Seal the removable front cover of a camera housing against rain and dust, IP54. Mechanics open it for repairs and close it again.

The housing's outline is 400 × 260 mm, with the upper corners cut 52 mm at 45° and the lower 66 mm of each side leaning in by 13°. A flat metal rim runs round it, 20 mm wide. Cover and rim are held 2 mm apart by metal spacers, 8 mm across, one on each M4 screw. From the centre, the screws are at (±60, ±119), (±150, −119), (±164, 98.4), (±189, 0) and (±183.2, −88). Two 5 mm guide pins pass at (±105, 119).

The gap is fixed by the spacers, so the screws cannot adjust the squeeze. One per housing, 100 housings a year.

With a fixed 2 mm gap, the seal has to be soft and start thicker. I take 3 mm closed-cell EPDM foam: squeezed by a third, it follows a welded rim that is never quite flat, and closed cells do not soak up water.

It is one ring, so there are no joints to leak, cut by laser straight from the sheet. A cutting die would have little to do at 100 a year.

The band is 18 mm wide and starts 2 mm inside the housing's edge, so the squeezed foam does not bulge out. Twelve 8 mm holes fit round the spacers. The screws lie 11 mm in from the edge, which leaves 5 mm of foam on either side of each hole. Two 5 mm holes close snugly on the guide pins.

The part in build123d (millimetres):

```python
"""Front gasket."""

from functools import cache
from math import cos, radians, sqrt, tan
from build123d import *

LENGTH = 400
HEIGHT = 260
SLOPE_LEG = 52  # upper corners, at 45 degrees
LEAN_H, LEAN = 66, 13  # lower corners: height and angle
REAR_R = 14
PLATE_INSET = 1
GASKET_T = 3
STOP_D = 8
FRAME_INSET = 20
FRAME_R = 10
SCREW_INSET = 11
SLOPE_SCREW_X, LEAN_SCREW_Z = 164, -88
FRONT_SCREW_X, FRONT_CORNER_X = 60, 150
GUIDE_X = 105
GUIDE_D = 5
END_X, TOP_Z = LENGTH / 2, HEIGHT / 2
KINK_Z, SHOULDER_Z = LEAN_H - TOP_Z, TOP_Z - SLOPE_LEG
HEEL_X = END_X - LEAN_H * tan(radians(LEAN))


def corners(width, height):
    return [(i * width / 2, k * height / 2) for k in (-1, 1) for i in (-1, 1)]


def mirrored(points):
    return [*points, *((-x, z) for x, z in reversed(points))]


OUTLINE = mirrored([(HEEL_X, -TOP_Z), (END_X, KINK_Z), (END_X, SHOULDER_Z), (END_X - SLOPE_LEG, TOP_Z)])
EDGE_SCREWS = mirrored([(SLOPE_SCREW_X, END_X + SHOULDER_Z - SCREW_INSET * sqrt(2) - SLOPE_SCREW_X),
                        (END_X - (KINK_Z - LEAN_SCREW_Z) * tan(radians(LEAN)) - SCREW_INSET / cos(radians(LEAN)), LEAN_SCREW_Z)])
FRONT_SCREWS = [*EDGE_SCREWS, *corners(2 * FRONT_SCREW_X, HEIGHT - 2 * SCREW_INSET), *mirrored([(END_X - SCREW_INSET, 0), (FRONT_CORNER_X, SCREW_INSET - TOP_Z)])]
GUIDE_PINS = mirrored([(GUIDE_X, TOP_Z - SCREW_INSET)])


@cache
def housing_face(inset, radius):
    """The housing's eight-sided outline, moved inward."""
    with BuildSketch() as face:
        Polygon(*OUTLINE, align=None)
        offset(amount=-inset, kind=Kind.INTERSECTION)
        fillet(face.vertices(), radius)
    return face.sketch


inset = 2 * PLATE_INSET
radius = REAR_R
thickness = GASKET_T
screws = FRONT_SCREWS
hole = STOP_D
pins = GUIDE_PINS

with BuildPart() as ring:
    with BuildSketch():
        add(housing_face(inset, radius))
        add(housing_face(FRAME_INSET, FRAME_R), mode=Mode.SUBTRACT)
    extrude(amount=thickness)
    with Locations(*screws):
        Hole(hole / 2)
    if pins:
        with Locations(*pins):
            Hole(GUIDE_D / 2)

result = ring.part
```
